Upper housing of a sealed servo; 1,200 a year. Datum: joint face at the body's centre, X towards the output, heights upwards, mm.

- Body below: 39.5×20, gasket under the outer 0.85; locating rims 0.7 high, radius 8.56 about X 10.1 and −9.4.
- M2 screws: four from below at (±17.2, ±7.4), tips at 3.1; two 16 long from above at (4.2, ±8.1), tips at −5.5, each with a 1.8×0.4 O-ring under its head.
- X 10.1: 16.6 wheel to 7.4; 10×3 bearing from 10.4; 5.8×0.8 O-ring above it on the 6 shaft; 2.5 pin at 5.7 radius, top at 9.4, stopped at ±90° from +X.
- X −0.4: 14.1 wheel to 9.5. X −9.4: 13.7 wheel to 3.6, 5.5 pinion to 9.6. Their pins need 4 mm bushes from 9.7 to 11.5.
- Frame: face at 2.7; grommets in 4.5 holes, 48×10 pattern.
- Badge on top: 11.6×16×0.5.

Loads: bearing 80 N, stop 110 N.

The seats for bearing and pins decide the process. I mill the case from 6061-T6 and cut all of them from the underside in one clamping, so that they can lie within 0.02 mm. A second clamping does the roof, and the case is then anodised with the bearing seat and both bush seats plugged: a coat of 10 µm would narrow them by up to 0.01 mm, and nearly double the bearing's press.

The gear room is a slot of 8.6 mm radius, which leaves side walls of 1.4 mm and 0.3 mm round the largest wheel. Above that wheel I leave metal standing and cut a track for the stop pin, out to 7.2 mm from the shaft's axis and open towards it; its two ends are the stops. The bearing seat is 9.988 mm for a light press, with a relief above it so that only the outer ring bears. Above that, a 7.3 mm groove squeezes the O-ring.

A pocket lightens the roof round the bush seat at X −9.4, but a bridge stays between the two bush seats, so both are closed all round. The ears are 2.4 mm thick, with their holes open to the ends. The badge lies in a 0.6 mm recess.

The model, in build123d:

```python
"""Top case. Its origin is the brief's datum; shoulder_z and the other heights count from the servo's base, 23.6 lower."""

import math
from build123d import *

length, width, corner_r = 39.5, 20.0, 1.3
deck_top = 23.6
shoulder_z, plateau_z, plinth_z, height = 34.1, 35.8, 36.4, 38.7
edge_break, fine_break, lead_in, root_r = 0.2, 0.15, 0.3, 0.2
output_x = 10.1
centre_x = output_x - 10.5
motor_x = centre_x - 9.0
ear_span, ear_z, ear_t, ear_r = 54.0, 26.3, 2.4, 1.2
ear_pitch, ear_hole_d, ear_slot_w = (48.0, 10.0), 4.5, 3.4
plateau_w, roof_chamfer = 18.0, 0.4
plinth_x, plinth_crown_r, plinth_r = (-17.7, -3.0), 50.0, 2.0
boss_d, boss_z, boss_chamfer = 13.0, 37.8, 0.55
collar_d, collar_chamfer, shaft_hole_d = 11.0, 0.45, 6.4
plate_x, plate_size, plate_r = -9.85, (11.6, 16.0), 1.5
plate_gap = 0.1
plate_recess = 0.6
m2, m2_core, m2_clear = 2.0, 1.6, 2.2
top_screws = [(4.2, y) for y in (-8.1, 8.1)]
top_seat_d = 4.2
case_screws = [(x, y) for x in (-17.2, 17.2) for y in (-7.4, 7.4)]
m2_thread, m2_drilled = 4.0, 5.5  # depths of the blind M2 holes
screw_seal_room = (3.0, 0.32)  # diameter and depth of the recess for the O-ring under each top screw's head
bay_r = 8.6
tip_room = 0.4
lug_z, ceiling_z, vault_z, vault_boss_d, vault_arc = 31.4, 33.5, 34.8, 6.0, 270
stages = [(0.3, 12, 48, 0.35), (0.3, 16, 44, 0.2), (0.4, 11, 34, 0.4), (0.5, 10, 32, 0.4)]
wheels = [(module, wheel, -shift) for module, _, wheel, shift in stages]
bush_d, bush_l, bush_proud = 4.0, 1.8, 0.2
bush_depth = bush_l - bush_proud
upper_bearing, upper_bearing_z, upper_relief_d = (6.0, 10.0, 3.0), 34.0, 8.8
bearing_press = 0.012
upper_seat_d = upper_bearing[1] - bearing_press
upper_seat_top = upper_bearing_z + upper_bearing[2]
ring_relief = 0.2  # a shoulder bears on one ring only
seal_room = (7.3, 38.15)
shaft_bores = [(upper_seat_d, upper_seat_top), (upper_relief_d, upper_seat_top + ring_relief), seal_room, (shaft_hole_d, height)]
stop_r = 5.7
stop_head = (2.5, 2.0)
track_w = 3.0
travel = 90
UP = (Align.CENTER, Align.CENTER, Align.MIN)
DOWN = (Align.CENTER, Align.CENTER, Align.MAX)


def tip_d(gear):
    module, teeth, shift = gear
    return module * (teeth + 2 + 2 * shift)


def levels(origin_z):
    """Planes by their height over the base, for a piece whose origin lies at origin_z."""
    return lambda z: Plane.XY.offset(z - origin_z)


def case_outline(inset=0.0):
    with BuildSketch() as outline:
        RectangleRounded(length - 2 * inset, width - 2 * inset, corner_r - inset)
    return outline.sketch


def gear_bay(inset=0.0):
    with BuildSketch() as bay:
        with Locations(((output_x + motor_x) / 2, 0)):
            SlotCenterToCenter(output_x - motor_x, 2 * (bay_r - inset))
    return bay.sketch


def ear_outline():
    with BuildSketch() as ears:
        RectangleRounded(ear_span, width, ear_r)
        with GridLocations(*ear_pitch, 2, 2):
            Circle(ear_hole_d / 2, mode=Mode.SUBTRACT)
        with GridLocations(ear_span, ear_pitch[1], 2, 2):
            Rectangle(ear_span - ear_pitch[0], ear_slot_w, mode=Mode.SUBTRACT)
    return ears.sketch


def plinth_outline():
    with BuildSketch() as plinth:
        with Locations((plinth_x[1], 0)):
            Rectangle(length, plateau_w, align=(Align.MAX, Align.CENTER))
        with Locations((plinth_x[0] + plinth_crown_r, 0)):
            Circle(plinth_crown_r, mode=Mode.INTERSECT)
        fillet([v for v in plinth.vertices() if abs(v.Y) > 1], plinth_r)
    return plinth.sketch


def boss_foot():
    with BuildSketch() as foot:
        with Locations((output_x, 0)):
            Circle(plateau_w / 2)
    return foot.sketch


def plateau_outline():
    with BuildSketch() as plateau:
        with Locations((plate_x, 0)):
            Rectangle(output_x - plate_x, plateau_w, align=(Align.MIN, Align.CENTER))
    return plateau.sketch


def plate_outline(gap=0.0):
    with BuildSketch() as plate:
        RectangleRounded(plate_size[0] + 2 * gap, plate_size[1] + 2 * gap, plate_r + gap)
    return plate.sketch


def upper_room():
    """Level with the stop lugs: room for the third wheel and the second pinion, and the stop pin's track."""
    reach = travel - math.degrees((track_w - stop_head[0]) / 2 / stop_r)
    with BuildSketch() as room:
        with Locations(((centre_x + motor_x) / 2, 0)):
            SlotCenterToCenter(centre_x - motor_x, tip_d(wheels[2]) + 2 * tip_room)
        with Locations((output_x, 0)):
            Circle(upper_seat_d / 2)
        with BuildLine(mode=Mode.PRIVATE) as track:
            CenterArc((output_x, 0), stop_r, -reach, 2 * reach)
        SlotArc(track.wire(), track_w)
    return room.sketch


def vault():
    """The pocket under the plinth, round the end pin's boss; a bridge stays between the seats of the two bushes."""
    outer_r, inner_r = tip_d(wheels[2]) / 2 + tip_room, vault_boss_d / 2
    with BuildSketch() as pocket:
        with BuildLine(mode=Mode.PRIVATE) as middle:
            CenterArc((motor_x, 0), (outer_r + inner_r) / 2, 180 - vault_arc / 2, vault_arc)
        SlotArc(middle.wire(), outer_r - inner_r)
    return pocket.sketch


def edges_at(part, z):
    return part.edges().filter_by_position(Axis.Z, z - 0.001, z + 0.001)


def circles_at(part, z, d):
    return [edge for edge in edges_at(part, z) if edge.is_closed and abs(2 * edge.radius - d) < 0.005]


def mouth_at(part, z):
    """The edges of the one opening in the flat face at height z."""
    return part.faces().filter_by(Plane.XY).filter_by_position(Axis.Z, z - 0.001, z + 0.001)[0].inner_wires()[0].edges()


def chamfered_pad(outline, high, chamfer_size):
    """A spigot from z = 0 up or down, with its lead-in."""
    with BuildPart() as pad:
        extrude(outline, high, dir=(0, 0, 1))
        chamfer(edges_at(pad, high), chamfer_size)
    return pad.part


def root_blend(wall, floor):
    """The blend round the foot of a wall that stands on z = 0, as far as the floor reaches."""
    with BuildPart() as blend:
        Box(2 * length, 2 * width, root_r, align=DOWN)
        extrude(wall, 2 * root_r, dir=(0, 0, 1))
        fillet(mouth_at(blend, 0), root_r)
        extrude(floor, root_r, dir=(0, 0, 1), mode=Mode.INTERSECT)
    return blend.part


at, up = levels(deck_top), lambda z: z - deck_top
outline, plinth, plateau = case_outline(), plinth_outline(), plateau_outline()
recess, bay, room, hollow = plate_outline(plate_gap), gear_bay(), upper_room(), vault()
ears = chamfered_pad(ear_outline(), ear_t, fine_break)
ear_blend, plateau_blends = root_blend(outline, ear_outline()), [root_blend(wall, plateau) for wall in (plinth, boss_foot())]
with BuildPart() as case:
    extrude(outline, up(shoulder_z))
    chamfer(edges_at(case, up(shoulder_z)), edge_break)
    with Locations(at(ear_z)):
        add(ears)
        Box(ear_pitch[0] - ear_hole_d - 2 * lead_in, width, ear_t, align=UP)  # the ears' chamfer stops short of the body
    with Locations(at(ear_z + ear_t)):
        add(ear_blend)
    # plinth, stepped boss and the plateau between them
    extrude(at(shoulder_z) * plinth, plinth_z - shoulder_z)
    chamfer(edges_at(case, up(plinth_z)), roof_chamfer)
    for d, low, high, edge in ((plateau_w, shoulder_z, plinth_z, roof_chamfer), (boss_d, plinth_z, boss_z, boss_chamfer), (collar_d, boss_z, height, collar_chamfer)):
        with Locations((output_x, 0, up(low))):
            Cylinder(d / 2, high - low, align=UP)
        chamfer(circles_at(case, up(high), d), edge)
    extrude(at(shoulder_z) * plateau, plateau_z - shoulder_z)
    fillet(circles_at(case, up(plinth_z), boss_d) + circles_at(case, up(boss_z), collar_d), root_r)
    fillet(mouth_at(case, up(shoulder_z)), root_r)
    with Locations(at(plateau_z)):
        add(plateau_blends)
    extrude(at(plinth_z) * Pos(plate_x, 0) * recess, -plate_recess, mode=Mode.SUBTRACT)
    # gear room, stop track, bearing seat, seal groove, bush seats and tapped holes
    extrude(bay, up(lug_z), mode=Mode.SUBTRACT)
    chamfer(mouth_at(case, 0), fine_break)
    extrude(room, up(ceiling_z), mode=Mode.SUBTRACT)
    extrude(hollow, up(vault_z), mode=Mode.SUBTRACT)
    with Locations((output_x, 0)):
        for d, z in shaft_bores:
            Cylinder(d / 2, up(z), align=UP, mode=Mode.SUBTRACT)
    with Locations((centre_x, 0), (motor_x, 0)):
        Cylinder(bush_d / 2, up(ceiling_z + bush_depth), align=UP, mode=Mode.SUBTRACT)
    chamfer(circles_at(case, up(ceiling_z), bush_d), fine_break)
    with Locations(*case_screws):
        Cylinder(m2 / 2, m2_thread, align=UP, mode=Mode.SUBTRACT)
        Cylinder(m2_core / 2, m2_drilled, align=UP, mode=Mode.SUBTRACT)
    with Locations(*[(x, y, up(plinth_z)) for x, y in top_screws]):
        CounterBoreHole(m2_clear / 2, top_seat_d / 2, plinth_z - shoulder_z)
        Hole(screw_seal_room[0] / 2, plinth_z - shoulder_z + screw_seal_room[1])
        Cone(top_seat_d / 2, top_seat_d / 2 + roof_chamfer, roof_chamfer, align=DOWN, mode=Mode.SUBTRACT)

result = case.part
```
